Left half of the arm that pushes a floating suction head ahead of a tank crawler. Its opposite half is joined to it by cross rods. Datum: the arm's pivot; u runs along the arm, v up, and w outward from the machine's middle.

- Pivot (0, 0): a flanged bush, 10 outside, on an 8 mm rod. Inner face at w = 20; a fixed tower stands at w = 25.2.
- Cross rods with M5 threads at (40, 0) and (80, 0), ending at w = 20, and at (167.1, 0), ending at w = 64.
- Head pin with an M6 thread at (367.4, -94.4), its shoulder at w = 64.
- The arm rests on its first cross rod.
- Load: 45 N on the pin, back toward the pivot and 21 degrees downward.
- Always in fresh water.
- One person carries the machine.
- 150 a year.

The half has to be narrow at the towers and wide at the head. One strip of 4 mm 5052-H32 does both: laser cut, then joggled outward by 44 mm between u = 100 and 144. The bends have an inside radius of 5 mm. At the pivot the sheet ends at w = 24, and the bush's 1 mm flange still clears the tower by 0.2.

The upper part is 26 mm wide. At the first cross rod the load's moment is 9.3 N m, and beside the 5.5 mm hole it gives 9,300 / 446 = 21 MPa. The joggle adds 42 N x 44 mm on the sheet's flat, 1,850 / 69 = 27 MPa. Its slope of 45 degrees also takes part of the load's moment as twist. At u = 100 that moment is 8.3 N m, less 16 N x 44 mm = 0.7 N m, and 7.6 x 0.71 = 5.4 N m twists the sheet: 5,400 / 125 = 43 MPa of shear. Together they equal a pull of 79 MPa, half of the 160 MPa at which 5052-H32 may yield. Cross rods before and behind the joggle hold it against spreading.

Beyond the third rod the outline turns down toward the pin. It widens to a 17 mm radius at the elbow and tapers to 11.5 mm at the pin. The bush's seat is reamed; all other holes only pass screws.

The part in CadQuery (millimetres):

```python
"""Arm left. From the pivot, u runs along y and v along z; w runs from the machine's middle toward -x."""

import math
import cadquery as cq

CLEAR = {1.6: 1.8, 2: 2.2, 2.5: 2.7, 3: 3.4, 4: 4.5, 5: 5.5, 6: 6.6}
PIVOT = (63, 276)
KNEE = (219, 216)
CALF = (272, 144)
WRIST = (372, 56)
ARM_T, ARM_W, ARM_X, LEG_X, JOGGLE, ARM_TIES, ROD_D = 4, 26, 20, 64, (100, 144), (40, 80), 8
BEND_R = 7  # on the sheet's middle line
BUSH_D = ROD_D + 2
ARM_ANGLE = math.degrees(math.atan2(KNEE[1] - PIVOT[1], KNEE[0] - PIVOT[0]))
WRIST_HOLE = 6.2


def turned_by(point, angle):
    c, s = math.cos(math.radians(angle)), math.sin(math.radians(angle))
    return (point[0] * c - point[1] * s, point[0] * s + point[1] * c)


def belt(circles):
    """The outline round circles (x, y, radius), which are listed anticlockwise."""
    normals = [
        math.atan2(y2 - y1, x2 - x1) - math.acos((r1 - r2) / math.hypot(x2 - x1, y2 - y1))
        for (x1, y1, r1), (x2, y2, r2) in zip(circles, circles[1:] + circles[:1])
    ]

    def on(k, t):
        x, y, r = circles[k % len(circles)]
        return (x + r * math.cos(t), y + r * math.sin(t))

    outline = cq.Workplane("YZ").moveTo(*on(0, normals[-1]))
    for k, t in enumerate(normals):
        s = normals[k - 1]
        outline = outline.threePointArc(on(k, s + (t - s) % math.tau / 2), on(k, t)).lineTo(*on(k + 1, t))
    return outline.close()


def on_arm(point):
    """A point (y, z) in the arm's own frame, whose y runs from the pivot to the knee."""
    return turned_by((point[0] - PIVOT[0], point[1] - PIVOT[1]), -ARM_ANGLE)


def bent_sheet(side):
    """The joggled sheet, wide enough to hold the whole arm."""
    bend = math.atan2(LEG_X - ARM_X, JOGGLE[1] - JOGGLE[0])
    shift = ARM_T / 2 * math.tan(bend / 2)
    near_in, near_out = side * ARM_X, side * (ARM_X + ARM_T)
    far_in, far_out = side * LEG_X, side * (LEG_X + ARM_T)
    a, b = (near_in, JOGGLE[0] + shift), (far_in, JOGGLE[1] + shift)
    c, d = (far_out, JOGGLE[1] - shift), (near_out, JOGGLE[0] - shift)

    def corners(p, q):
        return cq.selectors.NearestToPointSelector((*p, 0)) + cq.selectors.NearestToPointSelector((*q, 0))

    return (
        cq.Workplane("XY")
        .polyline([(near_in, -ARM_W), a, b, (far_in, 400), (far_out, 400), c, d, (near_out, -ARM_W)])
        .close()
        .extrude(150, both=True)
        .edges(corners(a, c))
        .fillet(BEND_R + ARM_T / 2)
        .edges(corners(b, d))
        .fillet(BEND_R - ARM_T / 2)
    )


side = -1

knee, calf, wrist = map(on_arm, (KNEE, CALF, WRIST))
upper = belt([(0, 0, ARM_W / 2), (*knee, ARM_W / 2)]).extrude(80, both=True)
lower = belt([(*knee, ARM_W / 2), (*calf, 17), (*wrist, 11.5)]).extrude(80, both=True)

arm = (
    upper.union(lower)
    .intersect(bent_sheet(side), clean=True)
    .pushPoints([*((y, 0) for y in ARM_TIES), knee])
    .hole(CLEAR[5])
    .pushPoints([(0, 0)])
    .hole(BUSH_D)
    .pushPoints([wrist])
    .hole(WRIST_HOLE)
)

result = arm
```
